Both ends of a round muffler on a 1 litre V-twin generator engine need closing, which takes 40,000 pieces a year. The muffler's shell is a stainless tube rolled from sheet, 155 mm outside with a 1.21 wall, cut square. Its lapped seam stops 8 short of each end, where the sheet's edges butt with a gap of 0.2. The joint must be gas-tight and sit squarely without a fixture. Hot exhaust reaches each end in 30 pulses a second with peaks of about 10 kPa, the end must not drum, and outdoors it goes through rain and many cold starts.

At 10 kPa the end sees about 0.01 x π x 77.5² = 190 N. That is little, but 30 pulses a second would make a flat disc drum. So the middle is dished outward, and a groove round it, which dips 6 into the shell, stiffens the rim.

From the groove the metal rises inside the shell, turns over its edge in a bead and comes back outside as a skirt. The tube's end stands in that fold: the skirt's inside is 155.3 across and laps the shell by 4. This centres and squares the cap by itself and gives the weld two layers to join. The weld must also fill the shell's butted edges from the skirt to the seam's lap, 4 further on, or gas leaks there. The tube's outer edge meets the bead's round about 1.2 short of its floor, and this sets the cap's depth.

The skirt is 0.3 wider than the tube, for the tolerances of both. At 155 it would leave nothing for them: about half of the caps would not slip on. The gap of 0.15 all round is an eighth of the sheet's thickness, which the weld closes.

Stainless 304 takes heat and condensate and draws well. At 1.21 it matches the shell, which helps the weld. The cap is blanked and dished, and the skirt is drawn back over the bead.

The part in OpenSCAD (millimetres):

```openscad
// Muffler cap. A dished end with a bead, whose skirt goes over the shell.

$fn = 240;

GAUGE_18 = 1.21;
MUFFLER_D = 155;
MUFFLER_T = GAUGE_18;
CAP_DEPTH = 6;
CAP_BEAD = 2;
CAP_SKIRT = 4;
CAP_SLIP = 0.3;  // by which the skirt's inside is wider than the shell, for the tolerances of both
ARC_STEPS = 12;

function unit(v) = v / norm(v);
function left(v) = unit([-v[1], v[0]]);

// The points of an arc of radius r that rounds corner c between a and b.
function corner_arc(a, c, b, r) =
    let (
        u = unit(a - c),
        v = unit(b - c),
        half = acos(u * v) / 2,
        centre = c + unit(u + v) * r / sin(half),
        start = c + u * r / tan(half) - centre,
        from = atan2(start[1], start[0]),
        sweep = sign(cross(v, u)) * (180 - 2 * half)
    )
    [for (k = [0 : ARC_STEPS])
        let (angle = from + sweep * k / ARC_STEPS)
        centre + r * [cos(angle), sin(angle)]];

// A closed outline through the corners (x, y, radius), each rounded by its radius.
function rounded(points) =
    let (
        n = len(points),
        corners = [for (p = points) [p[0], p[1]]]
    )
    [for (i = [0 : n - 1])
        each points[i][2] == 0
            ? [corners[i]]
            : corner_arc(corners[(i + n - 1) % n], corners[i], corners[(i + 1) % n], points[i][2])];

// The line that runs gap to the left of the points.
function beside(points, gap) =
    let (last = len(points) - 1)
    [for (i = [0 : last])
        let (
            m = left(i == 0 ? points[1] - points[0] : points[i] - points[i - 1]),
            n = left(i == last ? points[last] - points[last - 1] : points[i + 1] - points[i])
        )
        points[i] + (m + n) * gap / (1 + m * n)];

// The inner face of a muffler cap as (radius, y), from its middle to the edge of its skirt; y = 0 is the shell's end.
r = MUFFLER_D / 2;
wall = r - 2 * CAP_BEAD;
skirt = r + CAP_SLIP / 2;
// So high that the shell's outer edge meets the bead's round at y = 0.
bead_floor = CAP_BEAD - sqrt(pow(CAP_BEAD, 2) - pow(CAP_BEAD - CAP_SLIP / 2, 2));
cap_line = [
    [0, -1],
    [22, -1],
    [r - 12, -CAP_DEPTH],
    [wall - 1, -CAP_DEPTH],
    [wall, bead_floor],
    [skirt, bead_floor],
    [skirt, -CAP_SKIRT]
];

t = MUFFLER_T;
// The radii of each corner on the inner and the outer face.
rounds = [
    [0, 0],
    [150, 150 + t],
    [8, 8 - t],
    [2.5 + t, 2.5],
    [CAP_BEAD, CAP_BEAD + t],
    [CAP_BEAD, CAP_BEAD + t],
    [0, 0]
];
outer_line = beside(cap_line, t);
last = len(cap_line) - 1;
inner = [for (i = [0 : last]) [cap_line[i][0], cap_line[i][1], rounds[i][0]]];
outer_reversed = [for (i = [last : -1 : 0]) [outer_line[i][0], outer_line[i][1], rounds[i][1]]];

module cap() {
    rotate([-90, 0, 0])
        rotate_extrude()
            polygon(rounded(concat(inner, outer_reversed)));
}

cap();
```
